A rubber-sheathed supply cable, 14 mm thick, leaves a moving cart between two rollers, one above the other. Design the roller.

- The pins are plated steel, 15.85 mm in diameter and 52 mm apart. They don't turn.
- Each pin sits between two flat bars, 56 mm apart.
- The cable must run freely between the rollers, stay near the middle, and not slip out past them.
- It pulls with up to 172 N and may turn through a right angle over one roller, which makes 243 N on the pin.
- It moves at 20 m/min, in both directions, about 20 round trips a day.
- Floor dust and oil; nobody will grease it.
- It must not wear the cable's sheath.
- 120 rollers a year.

No grease and a soft cable point to a plain plastic roller on the steel pin. Acetal slides dry on steel, takes up little water or oil, and turns cleanly. The pressure in the bore is only 243 N / (16 x 55) mm² = 0.28 MPa.

The outside is 50 mm, so the two rims stand 2 mm apart and the cable can't escape between them. A round groove goes down to 36 mm. Between two grooves that leaves 52 - 36 = 16 mm for the 14 mm cable. The groove's 12 mm radius is wider than the cable's 7 mm, so the cable isn't pinched at its sides.

The roller is too small for the right angle. Its groove bends the cable to a radius of 18 mm, 1.3 diameters, where a reeling cable needs about 7.5 over a roller, or 105 mm; its cores would break early. No roller on these pins can cure that: of the 52 mm between them the cable takes 16 mm, which leaves 36 mm for the two grooves' radii together. The pins' spacing and the right angle can't both stay, and the lead engineer must choose between them before any roller is made.

To keep the right angle, the pins must move. The lower roller, over which the cable turns down to the floor, must then grow to 210 mm in the groove and 224 mm outside, with its pin 105 + 16 + 18 = 139 mm below the upper one. The upper pin now hangs only 154 mm over the rails' top, so the big roller would run into the floor. To clear the rails' top by 25 mm, the upper pin must sit 25 + 112 + 139 = 276 mm over it, 122 mm higher than now, and the lower one 137 mm, 35 mm higher. They can't go much higher: the taut cable then passes only 8 mm under the cart's near axle.

To keep the pins, the right angle must go. The cable's fixed end would lie level with the rails' top, and the cart would stop with its rollers at least 1 m short of it. The cable then falls 128 mm in 1 m, or 7 degrees, and rises to the rollers by less than 2, so it turns through less than 10 degrees and this roller can stay as it is. That is the simpler choice, as it changes no part of the cart.

The length of 55 mm leaves 0.5 mm to each bar, and the 16 mm bore has 0.15 mm of play on the pin. The edges of the bore and of the ends are broken by 0.5 mm. A cable pulled sideways rubs on the groove's two edges, and sharp ones would wear its sheath, so they are rounded to 1 mm. At 120 a year, turning from bar needs no mould.

The part in CadQuery (millimetres):

```python
"""Guide roller."""

import cadquery as cq

LEAD_IN, SMALL_EDGE = 1, 0.5
ARM_GAP = 56
ROLLER_D = 50
ROLLER_GROOVE = 36
ROLLER_PIN = 16
ROLLER_SIDE_PLAY = 0.5


def bush(bore, outside, length, edge=LEAD_IN):
    """The section of a plain ring with broken edges, from z = 0."""
    return (
        cq.Sketch()
        .push([((bore + outside) / 4, length / 2)])
        .rect((outside - bore) / 2, length)
        .reset()
        .vertices()
        .chamfer(edge)
        .reset()
    )


ROLLER_L = ARM_GAP - 2 * ROLLER_SIDE_PLAY
GROOVE_R = 12
GROOVE_EDGE = 1  # rounding of the groove's edges, where the cable's sheath may rub

section = bush(ROLLER_PIN, ROLLER_D, ROLLER_L, SMALL_EDGE)
groove = cq.Solid.makeTorus(
    ROLLER_GROOVE / 2 + GROOVE_R, GROOVE_R, cq.Vector(0, 0, ROLLER_L / 2), cq.Vector(0, 0, 1)
)
roller = (
    cq.Workplane("XZ")
    .placeSketch(section)
    .revolve(360, (0, 0, 0), (0, 1, 0))
    .cut(cq.Workplane(obj=groove))
    # the groove's two rims are centred on the axis
    .edges(cq.selectors.BoxSelector((-1, -1, ROLLER_L / 2 - GROOVE_R), (1, 1, ROLLER_L / 2 + GROOVE_R)))
    .fillet(GROOVE_EDGE)
)

result = roller
```
